- Carries a toy quadcopter's propeller, and is driven by a gear wheel at its lower end.
- Datum: outer face of the lower bush's flange, up positive.
- Two oil-filled sintered bronze bushes, bore 1.5 mm. The upper one's outer flange face is at +14; the flanges are 4 mm across.
- Gear wheel: bore 1.66 mm, hub 5.4 mm long, its upper end at -1.1. It is pressed on first.
- Shaft and wheel then go up through the bushes together.
- Propeller adapter: blind bore of 1.36 mm, from its foot at +14.3 to its floor at +22. It is pressed on last and must stop by itself.
- End float: 0.3 mm at each bush, without adjustment.
- Duty: up to 5,650 rpm, 8 mN m and 0.65 N of lift, with no oil but the bushes' own.
- 200,000 a year.

All that enters the bushes must pass a 1.5 mm bore, so the shaft steps down as it rises: a 1.7 mm foot for the wheel, a 1.47 mm journal and a 1.4 mm neck for the adapter. The neck is the weakest section, and 8 mN m twists it to only 15 MPa. Foot and neck are knurled to hold in plastic.

A collar 2.7 mm across and 0.8 mm high does two jobs. The wheel is pressed against its lower face. Its upper face carries the lift to the bush, at 0.65 N on 4 mm², or 0.16 MPa. The shaft is 29 mm long, so its end meets the adapter's floor just as the float is right.

At this quantity, upsetting the collar from wire wastes far less steel than turning the whole shaft down from 2.7 mm bar. Stainless steel 420 can be headed soft, then hardened and ground on the journal, to wear well in sintered bronze, which holds its own oil.

The model, in CadQuery:

```python
"""Rotor shaft, built up from its foot's lower end, which lies at -7 from the brief's datum.
SHAFT_Z and WHEEL_HUB_TOP count from the inner face of the lower bush's flange, 0.5 above that datum."""

import cadquery as cq

SHAFT_FOOT, JOURNAL, SHAFT_NECK = 1.7, 1.47, 1.4  # the knurl on the neck stays under the bushes' bore
NECK_LONG = 7.6
SHAFT_LONG = 29
SHAFT_Z = -7.5
SHAFT_CHAMFER = 0.2
SHAFT_COLLAR, SHAFT_COLLAR_HIGH = 2.7, 0.8  # the wheel is pressed against one face; the other carries the lift to the lower bush
BUSH_FLANGE_HIGH = 0.5
END_FLOAT = 0.3  # at each bush; with the adapter pressed down to its floor, shaft, bore, tube and flanges stray by 0.5 in all, of 0.6
WHEEL_HUB_TOP = -BUSH_FLANGE_HIGH - END_FLOAT - SHAFT_COLLAR_HIGH
FOOT_LONG = WHEEL_HUB_TOP - SHAFT_Z


def make_rotor_shaft():
    """Hardened, with a ground journal; foot and neck are knurled for the wheel and the adapter, and drawn plain"""
    foot, journal, neck, c, shoulder = SHAFT_FOOT / 2, JOURNAL / 2, SHAFT_NECK / 2, SHAFT_CHAMFER, SHAFT_LONG - NECK_LONG
    collar, thrust = SHAFT_COLLAR / 2, FOOT_LONG + SHAFT_COLLAR_HIGH
    return (
        cq.Workplane("XZ")
        .polyline([
            (0, 0), (foot - c, 0), (foot, c), (foot, FOOT_LONG), (collar, FOOT_LONG), (collar, thrust),
            (journal, thrust), (journal, shoulder - 0.1), (neck, shoulder),
            (neck, SHAFT_LONG - c), (neck - c, SHAFT_LONG), (0, SHAFT_LONG),
        ])
        .close()
        .revolve(360, (0, 0, 0), (0, 1, 0))
    )


result = make_rotor_shaft()
```
